A gloved hand must lock and free a drone's folding arm with this nut. It runs on an M6 x 1 swing bolt of 316 stainless that lies in an open 6.6 mm slot in an aluminium lug. Datum: the lug's face and the bolt's axis. The face has a round seat, 9.2 across and 2 deep, so the nut can keep the bolt from leaving the slot while it is tight. The bolt's tip stands 10.5 mm out, and the last 3 mm carry a thin M6 nut, 11.5 over its corners, that must stop ours from coming off. A spring-loaded 3 mm ball stands 0.9 mm out of the lug, 8 mm from the axis, to stop loosening by vibration. The arm's tube passes 13.7 mm from the axis. The pull reaches 0.9 kN. Wet, with fertiliser about. Quantity: 1,600 a year.

Turned 303 stainless stands the wet, and its thread outlasts aluminium under daily use. The bolt is stainless too, so the thread needs waterproof anti-seize paste: dry, the two can gall, and friction runs well above the 0.15 used below. The collar that bears on the lug needs the paste too, for it makes over half of the friction. The paste also keeps out fertiliser, whose chlorides pit 303; where the nut is bare, it must be rinsed with clean water after each day's spraying.

The head is 22 mm across, which leaves 2.7 mm to the arm's tube. At 1 N·m it asks 91 N at the rim and gives about 700 N in the bolt, with friction taken as 0.15. That is 0.2 kN short of the full pull, which would open the joint slightly; it takes 1.3 N·m, or 118 N at the rim, to keep it shut.

A smooth rim would be too slippery for that. A wet glove has a friction of about 0.3 on it, so thumb and fingers would have to squeeze with 200 N, and a hand pinches with about 100 N. The rim therefore has a straight knurl of 1 mm pitch, cut 0.5 mm deep and 22 mm over the crests, which leaves 1 mm of wall round the hollow. At 100 N the knurl must hold the glove as well as a friction of 0.6 would. A first nut must show that a wet glove reaches 1.3 N·m.

A 9 mm pilot, 1.5 mm long, drops into the lug's seat, so the bolt can't slip out of its slot. The head is hollowed 19 mm wide down to a 4.5 mm web, which lets the thin nut sink in. The nut then backs off 2.8 mm before it meets the thin nut, enough for the pilot to clear the seat. The thread is still 6.2 mm long, because it runs through web and pilot.

Only a 12 mm collar, 0.2 mm high, bears on the lug, so the rim doesn't rub. Eight 2.5 mm holes on an 8 mm radius give the ball a click every eighth of a turn. They keep the nut from running off, but not tight: between two clicks it can turn back by up to 0.125 mm, and the bolt stretches by less than 0.01 mm. The pilot is then still over 1.3 mm deep in the seat, so the arm stays locked, but the nut must be felt for tightness before each flight.

CAD program (CadQuery, mm):

```python
"""Hand nut. z = 0 bears on the lug's face, and the pilot reaches below it."""

import cadquery as cq

LEAD_IN = 0.6  # deeper than the knurl, so that its grooves run out in the chamfers
LOCK_D = 6
LOCK_PILOT = 9
LOCK_PILOT_H = 1.5
LOCK_HEAD_D = 22
LOCK_HEAD_H = 8
LOCK_RECESS = 19
LOCK_WEB = 4.5
LOCK_COLLAR = 12
LOCK_COLLAR_H = 0.2
KNURLS, KNURL_DEEP = 69, 0.5  # 1 mm pitch, for a wet glove
DETENT_AT, DETENT_HOLE, DETENT_HOLES = 8, 2.5, 8  # a ball plunger clicks into the hand nut

LOCK_TOP, LOCK_FLOOR = LOCK_COLLAR_H + LOCK_HEAD_H, LOCK_COLLAR_H + LOCK_WEB

nut = (
    cq.Workplane("XZ")
    .polyline([(0, -LOCK_PILOT_H), (LOCK_PILOT / 2 - 0.3, -LOCK_PILOT_H), (LOCK_PILOT / 2, 0.3 - LOCK_PILOT_H), (LOCK_PILOT / 2, 0), (LOCK_COLLAR / 2, 0), (LOCK_COLLAR / 2, LOCK_COLLAR_H),
               (LOCK_HEAD_D / 2, LOCK_COLLAR_H), (LOCK_HEAD_D / 2, LOCK_TOP), (0, LOCK_TOP)])
    .close()
    .revolve(360, (0, 0, 0), (0, 1, 0))
    .edges(cq.selectors.RadiusNthSelector(-1))
    .chamfer(LEAD_IN)
)

# the straight knurl: a square on its corner cuts each 90 degree groove
knurl = (
    cq.Workplane("XY")
    .polarArray(LOCK_HEAD_D / 2, 0, 360, KNURLS)
    .polygon(4, 2 * KNURL_DEEP)
    .extrude(LOCK_TOP + 1)
)

result = (
    nut.cut(knurl)
    .faces(">Z")
    .workplane(origin=(0, 0, LOCK_TOP))
    .cboreHole(LOCK_D, LOCK_RECESS, LOCK_TOP - LOCK_FLOOR)  # tapped M6
    .polarArray(DETENT_AT, 0, 360, DETENT_HOLES)
    .hole(DETENT_HOLE)
)
```
